- This screw is the adjustable seat of a bleed valve that limits a vacuum pump. Outside air enters through it, pushes a ball off its seat and flows to the inlet.
- The ball should lift at about 0.42 bar below atmosphere. The vacuum must never pass 0.5 bar, so the setting must not be able to creep far inward.
- Datum: top face of the iron pump block. An M10 x 1 thread goes 12 mm down from it, into a 9 mm wide room.
- Ball: stainless steel, 7 mm, pressed up by a spring of 0.21 N/mm. With the spring relaxed, the ball's centre is 8.3 mm below the datum.
- Locknut: M10 x 1, 5 mm thick, tightened on the datum face.
- Flow: all that the pump draws, 5 m³/h measured at inlet pressure.
- Set once at the factory with a screwdriver; damp, soapy surroundings.
- 3,000 a year.

The seat's bore and depth together set the vacuum. With a 5 mm bore the air acts on 19.6 mm², so lifting at 0.42 bar takes 0.82 N, or 3.9 mm of spring. That puts the seat's edge 9.75 mm below the block's face.

The 7 mm ball meets that edge at about 45°, so it centres itself without wedging. At 0.48 bar the pump draws about 0.72 l/s of outside air; through this bore it moves at 37 m/s and loses only some 8 mbar.

The 13 mm head is the safety stop. The shank is 15 mm long: 9.75 in the block, 5 in the locknut and 0.25 to spare. On the bare nut, the head would stop only after a quarter turn inward, which raises the lifting point by 0.03 bar. At full bleed that makes about 0.51 bar, some 0.01 bar past the limit, and 0.54 bar with a locknut of 4.7 mm, the thinnest that its tolerance allows. No single shank length suits every nut, so I have shim rings fitted: once the valve is set, the gap under the head is measured and filled with 10 x 16 mm rings until at most 0.1 mm is left, and the screw is set again. That last 0.1 mm adds 0.01 bar and stops the vacuum at about 0.49 bar. This position has to be tested too.

I turn it from C360 brass, which gives a clean seat edge and doesn't rust, then mill a 1.5 mm screwdriver slot and blacken it. A relief under the head lets the thread run out.

CAD program (CadQuery, mm):

```python
"""Regulator screw. Hollow; the ball seats on the lower edge of its bore.

That edge is at z = 0, 9.75 below the block's top face as set; z points up, toward the head.
"""

import cadquery as cq

SEAT_D = 10
SEAT_BORE = 5
SEAT_L = 15  # shim rings, fitted at setting, leave at most 0.1 between head and locknut
SEAT_HEAD = (13, 3)
SEAT_SLOT = 1.5
SEAT_LEAD = 0.7
SEAT_RELIEF = 1.5

r, bore, head, top, relief = SEAT_D / 2, SEAT_BORE / 2, SEAT_HEAD[0] / 2, SEAT_L + SEAT_HEAD[1], SEAT_L - SEAT_RELIEF

result = (
    cq.Workplane("XZ")
    .polyline([
        (bore, 0),
        (r - SEAT_LEAD, 0),
        (r, SEAT_LEAD),
        (r, relief),
        (r - SEAT_LEAD, relief),
        (r - SEAT_LEAD, SEAT_L),
        (head, SEAT_L),
        (head, top),
        (bore, top),
    ])
    .close()
    .revolve(360, (0, 0, 0), (0, 1, 0))
    .cut(
        cq.Workplane("XY", origin=(0, 0, top - SEAT_SLOT))
        .box(2 * head, SEAT_SLOT, SEAT_SLOT, centered=(True, True, False))
    )
)
```
